A propeller motor's 12 mm shaft runs in two 6001 ball bearings whose facing sides are 10 mm apart. The upper outer ring is fixed; the lower one slides in its seat, and a wave washer below it preloads both bearings with 40 N. An M5 screw at the shaft's top clamps the rotor, both inner rings and whatever lies between them into one stack; take 4 kN for it. The rotor's 188 N of lift follows the same path.

Design the piece between the two inner rings. It has to keep that clamping force off the balls. The inner rings are 17.1 mm across, and nothing that turns may touch the seals or outer rings beyond them. The piece turns with the shaft at up to 4,300 rpm, so it should sit close to centre, yet slide on by hand. The space is sealed and dry. 4,000 a year.

This is a plain ring, and its length is what matters. At 10 mm with square faces it passes the clamp force from one inner ring to the other, so the screw can be tightened fully without loading the balls. A small error in length only shifts the lower outer ring against its wave washer.

The outside is 16 mm, 0.55 mm inside the inner rings' edge all round, so it can't reach a seal. The bore is 12.2 mm: it slides over the 12 mm shaft and can sit only 0.1 mm off centre, which hardly matters for so light a ring.

That leaves 84 mm² of face. Clamp force and lift together give 4,190 / 84 = 50 MPa, well within 6061-T6, so steel would only add weight. I turn it from tube, which leaves little to bore out, and deburr it by tumbling, since a burr under a face would tilt the bearing ring.

The part in build123d (millimetres):

```python
"""Shaft spacer. It lies between the inner rings, so that the shaft's screw clamps bell and bearings without loading the balls."""

import math
from build123d import *

BEARING = (12, 28, 8)
BEARING_Z = (6, 24)


def level(z, toward=1, x=0, y=0):
    """A sketch plane at height z that faces up or down."""
    return Plane((x, y, z), x_dir=(1, 0, 0), z_dir=(0, 0, math.copysign(1, toward)))


def ring(bore, outside, height, z=0):
    with BuildPart() as part:
        with BuildSketch(level(z)):
            Circle(outside / 2)
            Circle(bore / 2, mode=Mode.SUBTRACT)
        extrude(amount=height)
    return part.part


SPACER_L, SHAFT_SPACER = BEARING_Z[1] - BEARING_Z[0] - BEARING[2], (BEARING[0] + 0.2, 16)

result = ring(*SHAFT_SPACER, SPACER_L)
```
